Needed: the tyre of a sewer robot's small drive wheel, for the narrowest pipes. Sideways distances count from the robot's middle plane, radii from the axle.

- Rim: a cone of radius 36 at 51 mm, falling to 27.5 at 65.5 mm.
- Pipe: 146 mm bore at least. The tyres of both sides, top and bottom, must fit into it together, with the axle line near the pipe's centre.
- The robot's side cover ends at 50 mm.
- Its lowest fixed part hangs 41 mm below the axle and must stay off the floor.
- Drive torque: 5.3 N m at most on one wheel. The robot weighs up to 12 kg.
- Wet, greasy pipe walls, with oil and grit in the sewage.
- 800 a year.

A square-edged tyre would waste the bore, so the tread follows the pipe. It is 45 mm in radius out to 54 mm, then curves down to 30 at the outer edge. That corner lies √(65.5² + 30²) = 72.0 mm from the axle line, inside the pipe's 73. The 45 mm radius also lifts the lowest fixed part 4 mm off a flat floor.

NBR stands the oil. It is moulded onto the rim's cone and bonded there. The bond has about 3,350 mm², and 5.3 N m at its mean radius of 32 mm is 166 N, or 0.05 MPa.

Sixteen grooves, 2.5 wide and 1.8 deep, run right across the tread and let water out sideways. Sixteen shorter ones between them, 3 wide, add edges on the taper. The inner edge is chamfered 1.2 mm and runs 1 mm clear of the cover.

CAD program (FreeCAD, mm):

```python
"""Small tyre."""

import FreeCAD as App
import Part
from FreeCAD import Vector

SMALL_R, SMALL_IN, SMALL_OUT = 45, 51, 65.5  # the tyres lie within a circle of 144; a DN150 clay pipe has 146 at least
TREADS = 16
TYRE_EDGE = 1.2


def outline(corners, middle=None):
    """A face in the XZ plane; with a middle point, an arc through it closes the outline."""
    points = [Vector(x, 0, z) for x, z in corners]
    if middle is None:
        return Part.Face(Part.makePolygon(points + points[:1]))
    arc = Part.Arc(points[-1], Vector(middle[0], 0, middle[1]), points[0])
    return Part.Face(Part.Wire(Part.makePolygon(points).Edges + [arc.toShape()]))


def cutters(section, width, start=0):
    cutter = section.translated(Vector(0, -width / 2, 0)).extrude(Vector(0, width, 0))
    return [cutter.rotated(Vector(0, 0, 0), Vector(0, 0, 1), start + i * 360 / TREADS) for i in range(TREADS)]


SMALL_SEAT = [(36, SMALL_IN), (27.5, SMALL_OUT)]


def tyre(bed, r, band, crown, shoulder, groove, sipe):
    """A tyre that tapers outward to lie in the pipe's invert, with long grooves and short ones between them."""
    (_, z0), (_, z1) = bed
    profile = outline([(shoulder, z1), bed[1], bed[0], (r - TYRE_EDGE, z0), (r, z0 + TYRE_EDGE), (r, band)], crown)
    rubber = profile.revolve(Vector(0, 0, 0), Vector(0, 0, 1), 360)

    width, deep = groove
    section = outline(
        [(shoulder - deep, z1), (shoulder - deep, z1 + 1), (r + 2, z1 + 1), (r + 2, z0 - 1), (r - deep, z0 - 1), (r - deep, band)],
        (crown[0] - deep, crown[1]),
    )
    rubber = rubber.cut(cutters(section, width))

    width, inner, outer = sipe
    section = outline([inner, outer, (r + 2, outer[1]), (r + 2, inner[1])])
    rubber = rubber.cut(cutters(section, width, 180 / TREADS))
    return rubber.removeSplitter()


result = tyre(SMALL_SEAT, SMALL_R, 54, (38.5, 60.5), 30, (2.5, 1.8), (3, (44.2, 53), (38, 62)))
Part.show(result)
```
